In a robot finger, each servo must carry the joint that follows it, and this is the link between them. Start from the servo's own joint axis. Its case is 20 mm high and 23 mm wide and ends at 24.5 mm; each side has two plain 1.6 mm holes at 22.5 mm, 8 mm above and below the middle. The next axis is parallel, at 51 mm. That joint's two side plates, 3.5 mm thick, bear on faces 28 mm apart from 30.5 mm onward, with screws at 33.5 mm, 8.25 mm above and below, and butt against a front face at 36 mm. Three 1.3 mm leads run along one side, outside the plate, and must be tied down with a 2.5 mm cable tie. A stalled joint bends the link with 0.92 N m. The servos are limited to 50 °C. Fifty are made a year, for dry rooms.

Bending is the main load, so the cradle is printed on its edge, in solid PLA. Every layer then runs the full length of the link. PLA softens at about 60 °C, so it depends on the servos' limit of 50 °C.

Seen from above it is a fork with a cross bar. Two jaws, 3.4 mm thick and 22 mm high, grip the servo's tail from 19 mm onward with 0.1 mm of play. Four screws hold them: 0.92 N m over a 16 mm pitch and two sides is 29 N a screw. The servo's end bears on small shoulders, which set it lengthwise and square, and the jaws set it sideways. Only its height is left to the screws, which have 0.1 mm of play either way in their 2.2 mm holes.

The cross bar, from 31 to 36 mm, carries the side plates on drilled 1.6 mm pilot holes. Between servo and bar, a window 19 mm wide lets the cable tie through. On the leads' side a saddle rises to 17.5 mm from the middle, level with the outside of the side plate, so the leads run on without a step.

The model, in build123d:

```python
"""Cradle. Grips a servo's tail and carries the next joint's cheeks."""

from build123d import *

CLEAR = {1.6: 1.8, 2: 2.2, 2.5: 2.7, 3: 3.4, 4: 4.5, 5: 5.5, 6: 6.6}  # clearance holes by thread
LEAD_IN = 0.4
TAIL_X = 24.5
SERVO_Y = 11.5
CASE_HOLE_X = (-7.5, 22.5)
CASE_HOLE_Z = 8
LINK_L = 51
LINK_Z, SLIP = 11, 0.1  # half height of a link; play at each face of a servo
BAR_NEAR, BAR_T, BAR_Y = 15, 5, 14  # cross bar: from the next axis, thickness, half length
BAR_SCREW_X, BAR_SCREW_Z, PILOT_D, PILOT_L = BAR_NEAR + BAR_T / 2, 8.25, 1.6, 7
CHEEK_T = 3.5
CHEEK_BACK = 20.5
CRADLE_X, CRADLE_Y, WINDOW_Y, SADDLE_X = 19, 15, 9.5, 25.3
SIDES = (1, -1)


def facing(origin, z_dir):
    """A place whose z looks along z_dir."""
    return Location(Plane(origin, x_dir=(0, 1, 0) if abs(z_dir[0]) == 1 else (0, 0, 1) if z_dir[0] else (1, 0, 0), z_dir=z_dir))


def bore(d, depth):
    """Cutter for a flat-bottomed hole below its place."""
    return Solid.make_cylinder(d / 2, depth, Plane.XY.offset(-depth))


def cut(tool, *places):
    """Takes the cutter out of the part that is being built, at each place."""
    add([place * tool for place in places], mode=Mode.SUBTRACT)


CRADLE_SCREWS = [facing((CASE_HOLE_X[1], y * CRADLE_Y, z * CASE_HOLE_Z), (0, y, 0)) for y in SIDES for z in SIDES]


def bar_pilots(length):
    return [facing((length - BAR_SCREW_X, y * BAR_Y, z * BAR_SCREW_Z), (0, y, 0)) for y in SIDES for z in SIDES]


step_x, jaw_y, seat_x = LINK_L - CHEEK_BACK - 2 * SLIP, SERVO_Y + SLIP, TAIL_X + SLIP
side = [(CRADLE_X, jaw_y + LEAD_IN), (CRADLE_X + LEAD_IN, jaw_y), (seat_x, jaw_y), (seat_x, WINDOW_Y), (LINK_L - BAR_NEAR - BAR_T, WINDOW_Y)]
back = [(LINK_L - BAR_NEAR, BAR_Y), (step_x, BAR_Y), (step_x, CRADLE_Y), (CRADLE_X + 1, CRADLE_Y), (CRADLE_X, CRADLE_Y - 1)]
with BuildPart() as cradle:
    with BuildSketch():
        Polygon(side + [(x, -y) for x, y in reversed(back + side)] + back, align=None)
        with Locations((SADDLE_X, CRADLE_Y)):  # saddle for the leads
            Rectangle(step_x - SADDLE_X, BAR_Y + CHEEK_T - CRADLE_Y, align=Align.MIN)
    extrude(amount=LINK_Z, both=True)
    cut(bore(CLEAR[2], CRADLE_Y - SERVO_Y), *CRADLE_SCREWS)
    cut(bore(PILOT_D, PILOT_L), *bar_pilots(LINK_L))

result = cradle.part
```
